Upright M2 screws hold a plate that slopes at 30 degrees on a small quadcopter. Each screw head needs a level seat on top of it. The datum is the point where the screw's axis meets the plate's top face.

- Screw: M2 with a button head 3.5 mm across, tightened from above.
- Plate: 2.5 mm thick, with a slot 4.2 mm long down the slope and 2.2 mm wide. The slot's middle lies 0.72 mm down the slope from the datum. The upright screw does not fill the slot.
- The seat must not slide downhill or turn as the screw is tightened, and the screw must find its way in easily.
- Six are used on each craft, 2,400 a year, and one shape must serve all six places.

On a 30 degree slope a loose seat holds only if friction exceeds tan 30 = 0.58, which smooth plastic does not reach. The seat therefore needs a positive catch. I give it a key, 1 mm deep, that drops into the free end of the plate's slot with 0.15 mm of play a side. It stops both sliding and turning.

The body is 4.3 x 4.4 mm in plan, enough for the 3.5 mm head. Its top is level, 1.7 mm above the datum, so the uphill edge keeps 0.6 mm and the downhill edge grows to 3.1 mm. The 2.2 mm hole opens to 2.8 mm at the top as a lead-in.

PA12 powder printing suits so small a piece: many fit in one build, and the key needs no support.

CAD program (CadQuery, mm):

```python
"""Wedge. Gives an upright screw a level seat on the sloping plate; its key keeps it from sliding and turning."""

from math import radians, tan
import cadquery as cq

M2_CLEAR = 2.2
M2_MOUTH = 2.8
LEAD_IN = 0.3
SLOPE = 30
GUARD_T = 2.5
SCREW_SLOT, WEDGE_T, WEDGE_W = 4.2, 1.7, 4.4
KEY_H, KEY_PLAY = 1, 0.15  # the key's depth in the plate's slot, and its play a side


def slot_key():
    """Fills the corner of the plate's slot that the upright screw leaves free. Its origin is on the screw's axis, in the plate's top face, which falls toward +x."""
    screw_side = (
        cq.Workplane("XY")
        .center(LEAD_IN - SCREW_SLOT / 2, 0)
        .rect(SCREW_SLOT, SCREW_SLOT)
        .extrude(-KEY_H)
    )
    return (
        cq.Workplane("XY")
        .center(GUARD_T / 2 * tan(radians(SLOPE)), 0)
        .slot2D(SCREW_SLOT - 2 * KEY_PLAY, M2_CLEAR - 2 * KEY_PLAY)
        .extrude(-KEY_H)
        .cut(screw_side)
        .rotate((0, 0, 0), (0, 1, 0), SLOPE)
    )


fall, thin, thick = tan(radians(SLOPE)), -1.9, 2.4
wedge = (
    cq.Workplane("XZ")
    .polyline([(thin, -thin * fall), (thick, -thick * fall), (thick, WEDGE_T), (thin, WEDGE_T)])
    .close()
    .extrude(WEDGE_W / 2, both=True)
    .edges("|Z")
    .fillet(0.8)
    .union(slot_key())
    .faces(">Z")
    .workplane(origin=(0, 0, WEDGE_T))
    .cskHole(M2_CLEAR, M2_MOUTH, 90, depth=4 * WEDGE_T)
)

result = wedge
```
